Design the insulating core of a motor's power socket: 200 V class, 12.5 A peak, 30,000 a year. Datum: centre of its seat on the housing, X toward the motor's rear, Z up.

- Cable plug: four ways, 4.2 by 4 mm, on a 5 mm square, with rims at Z 5. In the two front ways the corners toward the flange are cut 1.2 mm; this keys the plug.
- Contacts, 1.5 mm brass: phases at (2.5, ±2.5) and (-2.5, 2.5), earth at (-2.5, -2.5). The phases run sideways at Z -0.9 to tails at X 5.5, Y -5, 0 and 5.
- Earth strap, 1 mm thick, leaves along the seat toward (-3.8, -12).
- Housing window: 12.4 by 14, centred at X 1.2, with its rim at Z -1. A foam gasket, squeezed to 1 mm, lies between that rim and the seat.
- Terminal below: top at Z -8.4, mouths 3.3 across and 1.4 deep.
- Clamping frame: opening 12.35 by 13.75, with a rebate under it 16.7 by 15.7 and 1 deep.

The tails pass close to earthed metal. Plugging pushes and pulls on the contacts.

Contacts that are cranked inside the part cannot be pushed in afterwards, so the block is moulded round them, in flame-retardant PBT with 30 per cent glass.

Above the seat it is 12 by 13.4 mm and 5 mm high, with four ways down to a 1 mm floor. Walls between the ways are 0.8 and 1 mm. The bevels in the front two follow the plug's key. A flange of 16.4 by 15.4 by 1 mm fills the frame's rebate, so the frame holds the block without screws of its own.

Below the seat, a nose 2.6 mm deep passes the gasket and enters the window by 1.6 mm, with 0.25 mm all round at the rim. It places the block and buries the sideways runs of the phases, with 0.95 mm of plastic under them. From it, a 3.1 mm sheath follows each tail down to Z -9.6, which is 1.2 mm inside the terminal's mouth. No live metal is then bare between block and terminal. The earth strap leaves at the seat, which is also the mould's parting face.

CAD program (build123d, mm):

```python
"""Power block."""

from math import atan2, cos, degrees, hypot, radians, sin, tan
from build123d import *

PLASTIC_DRAFT = 1
WINDOW_R = 2
POWER_WINDOW = (12.4, 14)
POWER_WINDOW_X = 1.2
STACK_AT, SHEET, SHEETS = 38, 0.5, 68
STACK = SHEET * SHEETS
STACK_END = STACK_AT + STACK
INSULATOR_HIGH = 5.1
RING_BOARD_THICK = 1
PHASE_TERMINAL = (15, 6.4, 4.8)
PHASE_TERMINAL_TOP = 22.6
TERMINAL_MOUTH = 1.4
RING_BOARD_AT = STACK_END + INSULATOR_HIGH
RING_BOARD_END = RING_BOARD_AT + RING_BOARD_THICK
POWER_SOCKET_AT = 75
SOCKET_SEAT = 31
BLOCK, BLOCK_HIGH, WAY, WAY_PITCH, WAY_BEVEL, WAY_FLOOR = (12, 13.4), 5, (4.2, 4), 5, 1.2, 1
NOSE_DEEP = 2.6
BLOCK_FLANGE = (16.4, 15.4, 1)
CONTACT_D, CONTACT_LONG, EARTH_LONG = 1.5, 3.8, 4.7  # the earth makes first and breaks last
CONTACT_COLLAR = (2.4, 0.5)
CONTACT_POINT = 0.3
CRANK_SUNK, CRANK_R, SHEATH_D, TAIL_SHORT = 0.9, 1.5, 3.1, 1.4
EARTH_AT = (-3.8, -12)
STRAP_WIDE = 3.6
STRAP_EYE = (3.2, 6.2)
STRAP_THICK = 1
TAIL_X = RING_BOARD_END + PHASE_TERMINAL[2] / 2 - POWER_SOCKET_AT


def polar(r, angle):
    return r * cos(radians(angle)), r * sin(radians(angle))


def turned(point, angle):
    (x, y), (c, s) = point[:2], polar(1, angle)
    return (x * c - y * s, x * s + y * c, *point[2:])


def slope(long, draft):
    return long * tan(radians(draft))


def corners(x, y):
    return [(x, y), (-x, y), (-x, -y), (x, -y)]


def outline(points, z=0):
    """A polygon through (x, y) or (x, y, corner radius), anticlockwise, at height z."""
    with BuildSketch(Plane.XY.offset(z)) as sketch:
        Polygon(*[p[:2] for p in points], align=None)
        for radius in sorted({p[2] for p in points if len(p) > 2 and p[2]}):
            spots = [p[:2] for p in points if len(p) > 2 and p[2] == radius]
            fillet([v for v in sketch.vertices() if any(hypot(v.X - x, v.Y - y) < 1e-4 for x, y in spots)], radius)
    return sketch.sketch


def oblong(long, wide, radius, z=0, at=(0, 0)):
    return outline([(at[0] + x, at[1] + y, radius) for x, y in corners(long / 2, wide / 2)], z)


def section(points):
    """The half section of a round piece, through (radius, z) or (radius, z, corner radius)."""
    return Plane.XZ * outline(points)


def drafted(sketch, high, angle=PLASTIC_DRAFT):
    """A sketch extruded, with its sides leaning in by the draft angle."""
    plane = Plane(sketch.face())
    with BuildPart() as prism:
        extrude(sketch, high)
        draft([face for face in prism.faces() if abs(face.normal_at().dot(plane.z_dir)) < 0.5], plane, angle)
    return prism.part


def pin_hole(d, deep, draft=0.5):
    """A round peg that narrows downward from z = 0."""
    with BuildPart() as hole:
        revolve(section([(0, -deep), (d / 2 - slope(deep, draft), -deep), (d / 2, 0), (0, 0)]), Axis.Z)
    return hole.part


def downward(sketch):
    """A sketch that is symmetric about X, turned over to be extruded downward."""
    return Rot(180, 0, 0) * sketch


WAYS = corners(WAY_PITCH / 2, WAY_PITCH / 2)
REAR_WAYS, FRONT_PHASE_WAY, EARTH_WAY = [way for way in WAYS if way[0] > 0], WAYS[1], WAYS[2]
PHASE_TAILS = [k * WAY_PITCH for k in (-1, 0, 1)]


def contact_ways(key):
    """The block's four ways. The front two are bevelled toward the motor's flange (key -1). The motor's brake socket has them bevelled away from it (key 1), so that neither socket takes the other's plug."""
    a, b = WAY[0] / 2, WAY[1] / 2
    square = [(x, y, 0.3) for x, y in corners(a, b)]
    keyed = [turned(p, 90 - 90 * key) for p in [(a, b - WAY_BEVEL), (a - WAY_BEVEL, b), (-a, b, 0.3), (-a, -b, 0.3), (a - WAY_BEVEL, -b), (a, WAY_BEVEL - b)]]
    with BuildPart() as room:
        for x, y in WAYS:
            add(drafted(Pos(x, y, BLOCK_HIGH) * downward(outline(keyed if x < 0 else square)), BLOCK_HIGH - WAY_FLOOR))
    return room.part


def nose(window, x):
    """Locates a socket in its window, and holds the contacts that are moulded into it."""
    return drafted(Pos(x, 0) * downward(oblong(window[0] - 0.4, window[1] - 0.4, WINDOW_R - 0.2)), NOSE_DEEP, 3)


def pointed(z, way):
    """The half section of a contact's end at z, from the shank to the axis; way: 1 if it points up."""
    return [(CONTACT_D / 2, z - way * CONTACT_POINT), (CONTACT_D / 2 - CONTACT_POINT, z), (0, z)]


def collar(d, size, top):
    return [(d / 2, top - size[1]), (size[0] / 2, top - size[1]), (size[0] / 2, top), (d / 2, top)]


PHASE_TAIL_END = PHASE_TERMINAL_TOP - PHASE_TERMINAL[1] + TAIL_SHORT - SOCKET_SEAT
EARTH_SECTION = [(0, -CONTACT_COLLAR[1]), *collar(CONTACT_D, CONTACT_COLLAR, 0)[1:], *pointed(EARTH_LONG, 1)]
REAR_RUN = [(0, 0), (hypot(TAIL_X - WAY_PITCH / 2, WAY_PITCH / 2), 0)]
FRONT_RUN = [(0, 0), (WAY_PITCH / 2, -WAY_PITCH / 2), (TAIL_X + WAY_PITCH / 2, -WAY_PITCH / 2)]
REAR_PHASES = [Location((x, y, 0), (0, 0, degrees(atan2(y, TAIL_X - x)))) for x, y in REAR_WAYS]
STRAP_RUN = Vector(EARTH_AT) - Vector(EARTH_WAY)
STRAP_PLACE = Location((*EARTH_WAY, 0), (0, 0, degrees(atan2(STRAP_RUN.Y, STRAP_RUN.X))))


def make_earth_contact():
    with BuildPart() as contact:
        revolve(section(EARTH_SECTION), Axis.Z)
    return contact.part


def crank_path(run):
    return [(*run[0], CONTACT_LONG), *[(*spot, -CRANK_SUNK) for spot in run], (*run[-1], PHASE_TAIL_END)]


def cranked(run):
    with BuildPart() as contact:
        with BuildLine():
            FilletPolyline(*crank_path(run), radius=CRANK_R)
        with BuildSketch(Plane.XY.offset(CONTACT_LONG)):
            Circle(CONTACT_D / 2)
        sweep()
        chamfer([edge for face in contact.faces().filter_by(GeomType.PLANE) for edge in face.edges()], CONTACT_POINT)
    return contact.part


def make_rear_phase_contact():
    return cranked(REAR_RUN)


def make_front_phase_contact():
    return cranked(FRONT_RUN)


def strap_outline():
    with BuildSketch() as strap:
        with Locations((STRAP_RUN.length / 2, 0)):
            SlotCenterToCenter(STRAP_RUN.length, STRAP_WIDE)
        with Locations((STRAP_RUN.length, 0)):
            Circle(STRAP_EYE[1] / 2)
        fillet([v for v in strap.vertices() if 1 < v.X < STRAP_RUN.length], 1)
    return strap.sketch


def make_earth_strap():
    """Leads from the earth contact to a screw of its own in the housing, under the frame's ear."""
    with BuildPart() as strap:
        extrude(strap_outline(), STRAP_THICK)
        with Locations((0, 0, STRAP_THICK)):
            Hole(CONTACT_D / 2, STRAP_THICK)
        with Locations((STRAP_RUN.length, 0, STRAP_THICK)):
            Hole(STRAP_EYE[0] / 2, STRAP_THICK)
    return strap.part


def power_contacts():
    return [*[place * make_rear_phase_contact() for place in REAR_PHASES], Pos(FRONT_PHASE_WAY) * make_front_phase_contact(),
            Pos(EARTH_WAY) * make_earth_contact(), STRAP_PLACE * make_earth_strap()]


with BuildPart() as block:
    add(drafted(oblong(*BLOCK_FLANGE[:2], 1.2), BLOCK_FLANGE[2]))
    add(drafted(oblong(BLOCK[0] + 0.05, BLOCK[1] + 0.05, 0.8, BLOCK_FLANGE[2]), BLOCK_HIGH - BLOCK_FLANGE[2]))
    add(nose(POWER_WINDOW, POWER_WINDOW_X))
    with Locations(*[(TAIL_X, across, -NOSE_DEEP) for across in PHASE_TAILS]):  # a sheath on each tail, down into the terminal's mouth
        add(pin_hole(SHEATH_D, SOCKET_SEAT - NOSE_DEEP - PHASE_TERMINAL_TOP + TERMINAL_MOUTH - 0.2))
    add(contact_ways(-1), mode=Mode.SUBTRACT)
    add(power_contacts(), mode=Mode.SUBTRACT)

result = block.part
```
